Fitters read three lamps on a servo drive through this cover piece, and take it off to set a small address switch; one M3 screw holds it on the flat top of the metal case. From the middle of a free field of 39.2 x 26.6 mm, which is open at its front (-y), the lamps lie at (-13, -2.3), (8, -2.3) and (13, -2.3) under 2.8 mm holes, on a board 4 mm below the case's top face; the switch lies at (10, 5) under a 9 x 7 mm opening, and the screw at (-5, -3.3) in a pad 9.3 mm across and 0.8 mm high, with a 7 mm sealing washer. A soft sponge frame, 35.8 x 23.2 mm, 3 mm wide and 2.5 mm thick, seals it to IP54; it must survive knocks from tools, and 5,000 are made a year.

It must be clear and tough, so it is moulded in polycarbonate. The top is 1.5 mm thick, and a 1.2 mm skirt, for 3.2 mm in all, stands on the case and hides the sponge.

Under the top 1.7 mm is left, which squeezes the 2.5 mm sponge by about a third. A boss round the screw lands on the pad just as the skirt meets the case, so one screw can't bend the window or crush the seal. The washer sits in a 1 mm sink, and the screw's head stands out of it.

Three light pipes, 2.2 mm thick, are moulded on. They pass the case's holes with 0.3 mm to spare and end 1.5 mm above the lamp board; a low lens on top of each spreads the light. A nib at the front edge lifts the window off.

The model, in build123d:

```python
"""Window. The case's top face is z = 0, and the middle of the field lies at (0, 134.3); COVER_H and PIPE_END count from the case's seam, 17 below that face."""

import math
from build123d import *

CLEARANCE = {2: 2.2, 3: 3.4, 3.5: 3.8, 4: 4.5}
COVER_H = 17
PANEL_H = 0.8
WINDOW_Y, WINDOW_W, WINDOW_L, WINDOW_H, WINDOW_T, WINDOW_SKIRT = 134.3, 38.6, 26, 3.2, 1.5, 1.2
WINDOW_SCREW, WINDOW_SINK, WINDOW_SINK_D, WINDOW_BOSS_D = (-5, 131), 1, 7.3, 9.3
LAMPS = [(-13, 132), (8, 132), (13, 132)]
PIPE_D, PIPE_END = 2.2, 14.5


def outline(corners, plane=Plane.XY):
    """A face from its corners, (x, y) or (x, y, radius)."""
    points, ends = [Vector(p[0], p[1]) for p in corners], []
    for k, (corner, here) in enumerate(zip(corners, points)):
        back, on = (points[k - 1] - here).normalized(), (points[(k + 1) % len(points)] - here).normalized()
        radius, half = corner[2] if len(corner) > 2 else 0, math.radians(back.get_angle(on)) / 2
        run, rise = radius / math.tan(half), radius / math.sin(half) - radius
        ends.append((here + back * run, here + (back + on).normalized() * rise, here + on * run) if radius else (here, here, here))
    edges = []
    for (start, middle, end), following in zip(ends, ends[1:] + ends[:1]):
        edges += [Edge.make_three_point_arc(start, middle, end)] if start != end else []
        edges += [Edge.make_line(end, following[0])] if end != following[0] else []
    face = Face(Wire(edges))
    return plane * (face if face.normal_at().Z > 0 else -face)


def level(z):
    return Plane.XY.offset(z)


def panel(x, y, width, length, radius, z=0):
    """A rectangle with round corners about (x, y)."""
    return outline([(x + a * width / 2, y + b * length / 2, radius) for a, b in ((1, -1), (1, 1), (-1, 1), (-1, -1))], level(z))


def disc(x, y, d, z=0):
    return Face(Wire.make_circle(d / 2, Plane((x, y, z))))


def grown(face, by):
    return Face(face.outer_wire().offset_2d(by))


def drafted(face, height, angle):
    """The face raised (or sunk, with a negative height) and narrowing by the angle; a negative angle widens it."""
    up = Vector(0, 0, math.copysign(1, height))
    if angle < 0:
        return drafted(Pos(0, 0, height) * grown(face, abs(height) * math.tan(math.radians(-angle))), -height, -angle)
    return Solid.extrude_taper(face if face.normal_at().dot(up) > 0 else -face, up * abs(height), angle)


def spun(profile, at=(0, 0)):
    """A solid of revolution about z from (radius, z) corners."""
    return Pos(*at) * Solid.revolve(outline(profile, Plane.XZ), 360, Axis.Z)


under, (x, y) = WINDOW_H - WINDOW_T, WINDOW_SCREW
with BuildPart() as window:
    add(drafted(panel(0, WINDOW_Y, WINDOW_W, WINDOW_L, 1.6), WINDOW_H, 2))
    fillet(window.edges().group_by(Axis.Z)[-1], 0.6)
    add(drafted(panel(0, WINDOW_Y, WINDOW_W - 2 * WINDOW_SKIRT, WINDOW_L - 2 * WINDOW_SKIRT, 0.6), under, 2), mode=Mode.SUBTRACT)
    add(drafted(disc(0, WINDOW_Y - WINDOW_L / 2 + 0.3, 1.8), WINDOW_H - 0.8, 2))  # nib to lift it by
    add(drafted(disc(x, y, WINDOW_BOSS_D, under), PANEL_H - under, 2))
    add(drafted(disc(x, y, WINDOW_SINK_D, WINDOW_H), -WINDOW_SINK, 3), mode=Mode.SUBTRACT)
    add(drafted(disc(x, y, CLEARANCE[3], WINDOW_H - WINDOW_SINK), WINDOW_SINK - WINDOW_H, 1), mode=Mode.SUBTRACT)
    for at in LAMPS:  # light pipes, each with a lens on top
        add(drafted(disc(*at, PIPE_D, under), PIPE_END - COVER_H - under, 1))
        add(spun([(0, WINDOW_H), (1.7, WINDOW_H), (1.2, WINDOW_H + 0.5, 1), (0, WINDOW_H + 0.5)], at))

result = window.part
```
